- Closes one end of a gripper body and holds in what lies there. 1,000 a year.
- Datum: the cylinder's axis, in the body's end face (x = 0, outward positive).
- Body: 54 mm square with 3.6 mm corner chamfers, and M5 threads 10.5 mm deep, 22 mm from the axis on Y and Z.
- Cylinder cap: a 28.6 mm flange ending at x 3, then a 15.9 mm nose to x 8.5. It centres the plate and pushes outward with 366 N.
- Four bushing flanges, 15.9 mm across and 1.6 mm thick, at (y, z) = (−18, ±13.5) and (18, ±18). Shafts of 9.48 mm slide through them.
- A jaw stops with its flat face at x 10.4 and presses on the cap's nose, not on the plate.
- The plate must seat on the body and cover a 4.2 mm air plug at (4, ±17.2). Dry air, 5 to 70 °C.

The load is small, 366 / 4 = 92 N a screw, so the shape comes from what the plate must clear. It is milled from a slice of square 6061-T6 bar in two set-ups, to the body's outline and 8.5 mm thick.

A 29 mm pocket, 3 mm deep, traps the cap's flange, and a 16 mm bore centres on its nose. Four pockets of 16.3 x 1.9 mm take the bushing flanges with 0.3 mm to spare in depth, so none holds the plate off the body. Where the front pair would leave a thin web against the cap's pocket, an 8 mm relief removes it.

The shaft holes are 10.5 mm, about 0.5 mm clear all round.

The jaw comes close, so the screw heads must be sunk. They lie in notches 9 mm wide and 5.4 mm deep, open to the edge. That leaves 3.1 mm under each head, and an M5 x 12 screw reaches 8.9 mm into the body.

CAD program (CadQuery, mm):

```python
"""End plate. Origin on the cylinder's axis, in the face that lies on the body."""

from math import hypot
import cadquery as cq

LEAD = 0.3  # lead-in at bores and spigots
EDGE = 0.25  # break round the end faces
SCREW_CLEAR = 5.5
SIDE = 54
CORNER = 3.6
PLATE_T = 8.5
PLATE_BLEND = 2
GUIDE_Y = 18
FRONT_Z = 13.5  # the front pair, at -Y
REAR_Z = 18  # the rear pair, at +Y
OWN_SHAFTS = [(-GUIDE_Y, -FRONT_Z), (GUIDE_Y, REAR_Z)]  # (y, z) of the pair that this end's jaw carries
OTHER_SHAFTS = [(y, -z) for y, z in OWN_SHAFTS]
GUIDES = OWN_SHAFTS + OTHER_SHAFTS
SHAFT_CLEAR = 10.5
FLANGE_POCKET_D, FLANGE_POCKET_DEPTH = 16.3, 1.9  # no flange holds the end plate off the body
CAP_POCKET_DEPTH = 3
CAP_POCKET_D = 29
RELIEF_D = 8  # takes away the thin web where the cap's pocket meets a front flange's
RELIEFS = [tuple(v * CAP_POCKET_D / 2 / hypot(y, z) for v in (y, z)) for y, z in GUIDES if y < 0]
CAP_PILOT = 16  # bore in the end plate
PLATE_SCREW_R = 22
PLATE_SCREWS = [(PLATE_SCREW_R, 0), (0, PLATE_SCREW_R), (-PLATE_SCREW_R, 0), (0, -PLATE_SCREW_R)]
HEAD_NOTCH_W, HEAD_NOTCH_DEPTH = 9, 5.4


def pocket(d, depth, lead=EDGE):
    """Cutter for a round pocket with a lead-in, from the origin along +X."""
    r = d / 2
    return (
        cq.Workplane("XY")
        .polyline([(0, 0), (0, r + lead), (lead, r), (depth, r), (depth, 0)])
        .close()
        .revolve(360, (0, 0), (1, 0))
    )


plate = (
    cq.Workplane("YZ")
    .rect(SIDE, SIDE)
    .extrude(PLATE_T)
    .edges("|X")
    .chamfer(CORNER)
    .edges("|X")
    .fillet(PLATE_BLEND)
    .faces("<X or >X")
    .edges()
    .chamfer(EDGE)
)

# Pockets that trap the cylinder cap and the bushing flanges
plate = plate.cut(pocket(CAP_POCKET_D, CAP_POCKET_DEPTH))
for y, z in GUIDES:
    plate = plate.cut(pocket(FLANGE_POCKET_D, FLANGE_POCKET_DEPTH).translate((0, y, z)))
plate = plate.cut(
    cq.Workplane("YZ").pushPoints(RELIEFS).circle(RELIEF_D / 2).extrude(FLANGE_POCKET_DEPTH)
)

cap_seat = cq.Workplane(cq.Plane((CAP_POCKET_DEPTH, 0, 0), (0, 1, 0), (-1, 0, 0)))
outer_face = cq.Workplane("YZ", origin=(PLATE_T, 0, 0))
plate = (
    plate.copyWorkplane(cap_seat)
    .pushPoints([(0, 0)])
    .cskHole(CAP_PILOT, CAP_PILOT + 2 * LEAD, 90)
    .copyWorkplane(outer_face)
    .pushPoints(GUIDES)
    .cskHole(SHAFT_CLEAR, SHAFT_CLEAR + 2 * LEAD, 90)
)

# Screw heads lie in notches that are open to the edge
plate = (
    plate.copyWorkplane(outer_face)
    .pushPoints(PLATE_SCREWS)
    .hole(SCREW_CLEAR)
    .copyWorkplane(outer_face)
    .polarArray(SIDE / 2, 0, 360, len(PLATE_SCREWS))
    .slot2D(SIDE - 2 * PLATE_SCREW_R + HEAD_NOTCH_W, HEAD_NOTCH_W)
    .cutBlind(-HEAD_NOTCH_DEPTH)
)

result = plate
```
